This part is the base of a long gripper under a gantry's ram. Bearing housings hang below it, on 5 mm steel pads that are welded under it and then milled in one plane; two ribs, reaching 880 mm each way, and a 60 mm wide spine stand on it.

Positions (x along, y across) are from the ram's axis.
- Above is a 220 mm square flange. Its eight M12 screws, with 18 mm heads, at x ±30 and ±90, y ±80, are driven from below.
- Gear housings at x = -590 and 700. Each has M8 screws at ±13 along, y ±115, and at ±60 along, y ±85. Its 8 mm dowels stand at (-60, +68) and (+60, -68) from its centre.
- Shaft hangers at x = 175 and 884: M8 at y ±85, an 8 mm dowel at y 68.
- At (937, -95) the neck of a worm gearbox, 56 mm round, stands up through the plate. On top it has an 80 mm square flange for the motor, over which the plate is lowered.
- Load: 120 kg of gripper, plus 50 kg at x = 480.
- Twelve a year.

The ribs and spine give the stiffness, so the plate can be thin: 8 mm S235, laser-cut to 2,000 x 220 mm. The width matches the flange above, and the length covers the ribs and the hanger at 884 mm.

Only the gear housings have screws outside that width, at y ±115. There the plate grows ears 60 mm long and 258 mm across, which leave 14 mm beyond each screw's centre. Making the whole plate that wide would add 4.5 kg to what the ram lifts.

A notch of 84 mm gives the gearbox's square flange 2 mm on each side as it passes, and opens onto the plate's edge. Eight 26 mm holes let the flange screws and their driver through.

The screw holes are 9 mm and the dowel holes 8.03 mm. They are drilled and reamed after welding, since the heat of the rib and spine seams would shift holes made earlier. The same heat pulls so thin a plate out of flat, so the housings seat on the milled pads and not on the plate itself.

The part in FreeCAD (millimetres):

```python
"""Head plate."""

import FreeCAD as App
import Part
from FreeCAD import Vector

BOTH = (-1, 1)


def grid(a, b, x=0, y=0):
    """Four points on a rectangle a x b about (x, y)."""
    return [(x + i * a / 2, y + j * b / 2) for i in BOTH for j in BOTH]


CLEAR = {4: 4.5, 5: 5.5, 6: 6.6, 8: 9, 10: 11, 12: 13.5, 16: 17.5, 20: 22}
DOWEL_FREE = {8: 8.03, 10: 10.03}
MODULE = 3
FLANGE_80 = dict(side=80, pilot=70, circle=90, screw=6, shaft=19, out=35, plate=10, rotor=42, key=None)
WORM_CENTRES = 50
WORM_W = 86
TOOL_SCREWS = grid(180, 160) + grid(60, 160)
HEAD = (2000, 220, 8)
GEAR_TEETH = 30
SHAFT_Y = MODULE * GEAR_TEETH / 2
GEARBOXES, GEARBOX_IN = (-590, 700), 100
CHEEK_T = 20
SPACER_SCREW_X = 13
SPACER_SCREW_Y = 115
WORM_X = 937
HANGER = (200, 100, 20)
HANGER_SCREW_Y = 85
HANGERS, WORM_HANGER_X = (175, 1730), WORM_X - WORM_W / 2 - HANGER[2] / 2
HOUSING_DOWEL_Y = 68
HEAD_EAR = (2 * SPACER_SCREW_X + 34, 2 * SPACER_SCREW_Y + 28)


def block(a, b, x=0, y=0):
    """A block a x b about (x, y), as thick as the head."""
    return Part.makeBox(a, b, HEAD[2], Vector(x - a / 2, y - b / 2, 0))


def holes(diameter, points):
    """Cylinders to cut through the head."""
    return [Part.makeCylinder(diameter / 2, HEAD[2] + 2, Vector(x, y, -1)) for x, y in points]


def housing_holes(x, side=1):
    """In the head, over a cheek or a hanger."""
    return (holes(CLEAR[8], [(x, j * HANGER_SCREW_Y) for j in BOTH])
            + holes(DOWEL_FREE[8], [(x, side * HOUSING_DOWEL_Y)]))


def gearbox_holes(x):
    tools = holes(CLEAR[8], grid(2 * SPACER_SCREW_X, 2 * SPACER_SCREW_Y, x))
    for i in BOTH:
        tools += housing_holes(x + i * (GEARBOX_IN + CHEEK_T) / 2, -i)
    return tools


piece = block(*HEAD[:2])
piece = piece.multiFuse([block(*HEAD_EAR, x) for x in GEARBOXES])
piece = piece.cut(block(FLANGE_80["side"] + 4, FLANGE_80["side"] + 4, WORM_X, -SHAFT_Y - WORM_CENTRES))
piece = piece.removeSplitter()
corners = [e for e in piece.Edges if e.BoundBox.ZLength > HEAD[2] / 2]
piece = piece.makeFillet(4, corners)

tools = holes(26, TOOL_SCREWS)  # for the driver
for x in (HANGERS[0], WORM_HANGER_X):
    tools += housing_holes(x)
for x in GEARBOXES:
    tools += gearbox_holes(x)

result = piece.cut(tools)
Part.show(result)
```
